At each mouth of a busway housing, a stack of conductors has to be centred between two side walls, and the gaps at its edges closed so that gunned sealant doesn't run inside. One part does this at each edge.

Sideways sizes are from the stack's centre plane, heights from its mid-height.

- Four insulated bars with round edges of radius 3, reaching 28 sideways, at heights -10.5, -4.5, 1.5 and 7.5.
- One bare bar with round edges of radius 1.5, reaching 27.5, at height 12.
- Side wall at 29.5; covers at heights ±13.5.
- Along the conductors there is room for 10 mm between the sealant and a liner.
- The bars reach 95 °C and slide by under a millimetre as they warm.
- The part is placed by hand before the wall is pushed on.
- 8,000 a year.

The part must give way to scatter, press on both sides and stay elastic at 95 °C, so it is silicone. At 8,000 a year a small mould pays.

It is a comb, 27 high and 10 long, whose hollows fit the five round edges. Its back is flat against the wall, which is also where the mould parts. Beside an insulated bar it is 1.9 thick when free, in a gap of 29.5 - 28 = 1.5. That squeezes it by a fifth, and the same squeeze from the opposite edge centres the stack.

The teeth reach into the vees between the bars but stop 1.5 mm inside the insulated edges. Between two insulated bars a tooth is still 0.8 mm thick there; running on to the bottom of the vee would make a feather edge that tears and moulds badly. The sealant bridges what remains.

Above the bare bar the same stop would still leave such an edge: at 26.5 sideways the top lip would be only 0.09 mm thick. That lip therefore ends at 27, where it is 0.38 mm thick, about the same as the lip under the lowest bar. The sealant bridges the rest here too.

The model, in FreeCAD:

```python
"""Throat filler. A rubber comb on the bars' +x edges, at its free size: it centres the stack between the webs and backs the sealant."""

import math

import FreeCAD as App
import Part
from FreeCAD import Vector

LIVE_COUNT = 4  # three phases and a full neutral
BAR_W = 55
BAR_T = 5
EARTH_T = 3  # the earth bar lies bare against the top cover
TURN_T = 0.125  # a turn of class B polyester film, or a half-lapped pass of tape
FILM_TURNS = 4  # of a live bar's sleeve
THROAT_VEE = 1.5  # root of the vee between two bars, which the sealant bridges
LIP_ROOT = 27  # end of the lip over the earth bar, from the stack's middle: level with the teeth it would be a feather edge
FILLER_L = 10
FILLER_BACK = 1.9  # free thickness beside a bar's edge, squeezed by a fifth
FILM_T = FILM_TURNS * TURN_T
STACK_PITCH = BAR_T + 2 * FILM_T
STACK_H = LIVE_COUNT * STACK_PITCH + EARTH_T
LIVE_ZS = [(k + 0.5) * STACK_PITCH - STACK_H / 2 for k in range(LIVE_COUNT)]
EARTH_Z = (STACK_H - EARTH_T) / 2
BAR_FLAT = BAR_W - BAR_T
VEE_SPAN = BAR_FLAT + 2 * THROAT_VEE


def stack_section(y):
    """The outline of the four sleeved bars and the earth bar, along their +x edges from the bottom up."""
    x = VEE_SPAN / 2
    noses = [(BAR_FLAT / 2, z, STACK_PITCH / 2) for z in LIVE_ZS]
    noses.append(((BAR_W - EARTH_T) / 2, EARTH_Z, EARTH_T / 2))
    edges = []
    last = Vector(x, y, -STACK_H / 2)
    for centre_x, z, r in noses:
        top = LIP_ROOT if z == EARTH_Z else x
        low = Vector(x, y, z - math.sqrt(r**2 - (x - centre_x) ** 2))
        high = Vector(top, y, z + math.sqrt(r**2 - (top - centre_x) ** 2))
        edges.append(Part.LineSegment(last, low).toShape())
        edges.append(Part.Arc(low, Vector(centre_x + r, y, z), high).toShape())
        last = high
    edges.append(Part.LineSegment(last, Vector(LIP_ROOT, y, STACK_H / 2)).toShape())
    return edges


root, back = VEE_SPAN / 2, BAR_W / 2 + FILM_T + FILLER_BACK
y0 = -FILLER_L / 2
bars = stack_section(y0)
sides = Part.makePolygon([
    Vector(LIP_ROOT, y0, STACK_H / 2),
    Vector(back, y0, STACK_H / 2),
    Vector(back, y0, -STACK_H / 2),
    Vector(root, y0, -STACK_H / 2),
])
filler = Part.Face(Part.Wire(bars + sides.Edges)).extrude(Vector(0, FILLER_L, 0))

result = filler
Part.show(result)
```
